This plate closes the underside of a portable turntable, which one person carries. Positions are in mm from the box's centre.

- The box's flat underside is 285 x 235; outside that its edges are rounded.
- Shell nuts, M4: (±118, ±112), (±48.5, ±112), and x = ±137 at y = -94, -30.5, -12.5, 41 and 94.
- Inner frame, M4 threads: (-94, ±68) and (112, ±68).
- M8 bolts of a stand or beam pass through to nuts in the frame at (-94, ±86) and (112, ±86). They clamp the plate between stand and frame, so heavy payloads don't bend it. With up to 30 kg the machine may stand loose on its pads, which lie at the ends of the frame's feet.
- A 5 mm hex key must reach two screws inside, at (-20.1, 82.2) and (-30, 92.1).
- Rubber pads, 50 x 20 x 1.5, stick on at (±87, ±106), and nothing else may touch the table.
- Indoor use; 60 a year.

The plate closes the box and is squeezed under the stand bolts. Heavy payloads don't bend it, and light ones hardly do, because the pads lie so close to the frame's feet. Weight therefore decides the material. At 285 x 235 x 3 mm it weighs about 0.54 kg in 5052 aluminium, against 1.58 kg in steel.

The outline and plain holes are laser-cut, so a flat sheet needs no tooling. The outline fills the flat underside and stops where the box's edges start to round.

The pads are only 1.5 mm thick, so a raised screw head would touch the table first. All 22 M4 screws sit in 90-degree countersinks 9 mm wide, cut from below, and end flush. The stand bolts have plain 9 mm clearance holes. Two 8 mm holes pass the 5 mm hex key, which is 5.8 mm over its corners.

The part in FreeCAD (millimetres):

```python
"""Base plate."""

from math import cos, radians, sin
import FreeCAD as App
import Part
from FreeCAD import Vector

CLEAR = {3: 3.4, 4: 4.5, 5: 5.5, 6: 6.6, 8: 9}


def polar(r, angle, about=(0, 0)):
    return about[0] + r * cos(radians(angle)), about[1] + r * sin(radians(angle))


def corners(x, y, about=(0, 0)):
    return [(about[0] + a * x, about[1] + b * y) for a in (-1, 1) for b in (-1, 1)]


BODY_L = 300
BODY_W = 250
EDGE_R = 7.5
PLATE_L, PLATE_W, PLATE_T, PLATE_R = BODY_L - 2 * EDGE_R, BODY_W - 2 * EDGE_R, 3, 1.5
COVER_EDGE, SINK_D = 5.5, 9
COVER_SCREWS = [*corners(118, PLATE_W / 2 - COVER_EDGE), *corners(48.5, PLATE_W / 2 - COVER_EDGE),
                *[(side * (PLATE_L / 2 - COVER_EDGE), y) for side in (-1, 1) for y in (-94, -30.5, -12.5, 41, 94)]]
AXIS = (9, -26)
MOUNTS = corners(103, 86, (AXIS[0], 0))
FRAME_SCREWS = corners(103, 68, (AXIS[0], 0))
IDLER = (8.2, 53.9)
SLIDE_ANGLE = 135
SLIDE_SCREWS_AT = (40, 54)
ACCESS_D = 8
SLIDE_SCREWS = [polar(r, SLIDE_ANGLE, IDLER) for r in SLIDE_SCREWS_AT]

plate = Part.makeBox(PLATE_L, PLATE_W, PLATE_T, Vector(-PLATE_L / 2, -PLATE_W / 2, 0))
plate = plate.makeFillet(PLATE_R, [e for e in plate.Edges if e.BoundBox.ZLength > PLATE_T / 2])

holes = []
for x, y in MOUNTS:  # for the bolts of a stand or beam bracket, which lies between the rubber pads
    holes.append(Part.makeCylinder(CLEAR[8] / 2, PLATE_T, Vector(x, y, 0)))
for x, y in SLIDE_SCREWS:  # a key reaches the idler's clamp screws
    holes.append(Part.makeCylinder(ACCESS_D / 2, PLATE_T, Vector(x, y, 0)))

# 90 degree countersinks, open at the underside
sink_depth = (SINK_D - CLEAR[4]) / 2
screw_hole = Part.makeCone(SINK_D / 2, CLEAR[4] / 2, sink_depth).fuse(
    Part.makeCylinder(CLEAR[4] / 2, PLATE_T - sink_depth, Vector(0, 0, sink_depth)))
for x, y in COVER_SCREWS + FRAME_SCREWS:
    holes.append(screw_hole.translated(Vector(x, y, 0)))

result = plate.cut(holes).removeSplitter()
Part.show(result)
```
